- Gives a toy robot's driven wheel its grip on hard floors.
- Wheel rim: 24 mm across, 3 mm wide, with a bead round its middle, 0.6 mm high, 1.6 mm wide at its foot and 1 mm at its crest.
- The fitted tyre runs in a slot 4.4 mm wide with 0.3 mm of end play, and under a roof 14.9 mm above the axle.
- Its rolling radius must stay above 13 mm when worn, or the toy may stick at walls. New, it should be 14 to 14.5 mm.
- Friction of at least 0.6 on tile, wood and laminate, without marks.
- Load about 1 N in use, 55 N when a palm presses right above the wheels.
- It must go on without glue and stay on when the wheel slips at a wall.
- Two per toy, 400,000 a year.

Grip without glue means a soft ring held by its own stretch. TPE grips hard floors, and it moulds in the short cycles that 400,000 a year ask for.

- The bore is 23.4 mm, 0.6 mm under the rim, so the fitted tyre is stretched by 2.6%.
- A groove inside matches the rim's bead and keeps the tyre from walking off sideways. It is only 0.6 mm deep, so the moulding strips off its core without a split.
- As moulded it is 28 mm across. Stretched on, the tread grows by about 0.25 mm a side to a radius of 14.25 mm. That leaves some 1.2 mm to wear before it reaches the 13 mm limit.
- It is 3 mm wide, like the rim, and clears the slot by 0.7 mm a side.
- The tread's edges are rounded by 1 mm, which leaves a flat 1 mm wide between them. The mould must part where the tyre is widest, so the parting line runs along an edge of that flat and touches the floor. Flash there must be kept under 0.05 mm.

The part in FreeCAD (millimetres):

```python
"""Tyre, round the Z axis. The origin is at the inner face of the wheel's hub, so the tyre's middle lies at z = 5."""

import FreeCAD as App
import Part
from FreeCAD import Vector

TYRE_D, TYRE_W, TYRE_T, TYRE_STRETCH, TYRE_EDGE_R = 28, 3, 2, 0.6, 1
TRACK = 26  # wide enough for the tyres to hold the heading; half of it stays under the tyre's radius, or the toy sticks at a wall
BEAD_W, BEAD_H = 1.6, 0.6
WHEEL_X = 8
TREAD_MID = TRACK / 2 - WHEEL_X


def outline(*corners):
    """A closed outline on the XZ plane; its corners are (radius, height), ready to revolve."""
    points = [Vector(x, 0, z) for x, z in corners]
    return Part.Face(Part.makePolygon(points + points[:1]))


# Stretched over its wheel's bead, the tread grows 0.25 a side; it is drawn as moulded
r = TYRE_D / 2 - TYRE_T - TYRE_STRETCH / 2
half = [(r + BEAD_H, BEAD_W / 2 - 0.3), (r, BEAD_W / 2), (r, TYRE_W / 2), (TYRE_D / 2, TYRE_W / 2)]
profile = outline(*[(x, TREAD_MID + z) for x, z in half], *[(x, TREAD_MID - z) for x, z in half[::-1]])
tyre = profile.revolve(Vector(0, 0, 0), Vector(0, 0, 1), 360)
rims = [e for e in tyre.Edges if isinstance(e.Curve, Part.Circle) and e.Curve.Radius > TYRE_D / 2 - 0.01]
tyre = tyre.makeFillet(TYRE_EDGE_R, rims)

result = tyre
Part.show(result)
```
